- What it does: finishes the left side of a traditional painted cabinet under its overhanging top, and turns the front corner into a matching moulding.
- Datum: the top's underside and the cabinet's left face.
- The left face is flat and 350 deep from front to back.
- The top overhangs that face by 50, and its edge must still show as a separate line.
- A bead crosses the same face, its upper edge 60.5 below the top. Plain wall must show between the two.
- The front moulding meets this one at 90 degrees on the cabinet's front left corner, with the same profile.
- The back end must not pass the cabinet's back, which stands near a wall.
- It carries no load beyond knocks and dusting.
- 300 a year, in batches, sprayed white with the cabinet.

The room under the overhang is 50 by 60.5. A section 39 wide and 40 high leaves 11 of the top showing beyond it and 20.5 of plain wall above the bead.

The profile is an ogee: a round of 12 runs smoothly into a cove of 17, which ends in a foot 7 thick and 5 high. A cove this wide is easily cut with a ball-ended router cutter. The back and the upper face stay flat, so the piece can be held for routing and glued on two sides.

It is mahogany, which takes a crisp moulded edge under paint. The front end is mitred at 45 degrees, so the length grows from 350 at the wall to 389 at the outer edge. The back end is square and flush with the cabinet's back.

CAD program (OpenSCAD, mm):

```openscad
// Left crown.

$fn = 96;

DEPTH = 350;
OVERHANG = 50;
CROWN_W = 39;
CROWN_H = 40;
CROWN_R = 12;
COVE_R = 17;
CROWN_FOOT_W = 7;
CROWN_FOOT_H = 5;

eps = 0.01;

// points of an arc about c, from angle a0 to a1
function arc(c, r, a0, a1, first = 0) =
    let (n = $fn / 4)
    [for (i = [first : n])
        let (a = a0 + (a1 - a0) * i / n)
        c + r * [cos(a), sin(a)]];

// An ogee: a round over a cove, ending in a small foot.
module crown_section() {
    turn = [CROWN_R - CROWN_W, CROWN_FOOT_H + COVE_R - CROWN_H];
    polygon(concat(
        [[0, 0], [-CROWN_W, 0]],
        arc(turn + [0, CROWN_R], CROWN_R, 180, 270),
        arc(turn - [0, COVE_R], COVE_R, 90, 0, first = 1),
        [
            [-CROWN_FOOT_W, CROWN_FOOT_H - CROWN_H],
            [-CROWN_FOOT_W, -CROWN_H],
            [0, -CROWN_H]
        ]
    ));
}

length = DEPTH;

// 45 degree mitre at the cabinet's front (+X), longest at the outer edge (-Y)
module mitre() {
    linear_extrude(height = 2 * OVERHANG, center = true)
        polygon([
            [length / 2 - OVERHANG, OVERHANG],
            [length / 2 + OVERHANG + eps, -OVERHANG - eps],
            [length / 2 + OVERHANG + eps, OVERHANG]
        ]);
}

difference() {
    translate([-length / 2, 0, 0])
        rotate([90, 0, 90])
            linear_extrude(height = length + OVERHANG)
                crown_section();
    mitre();
}
```
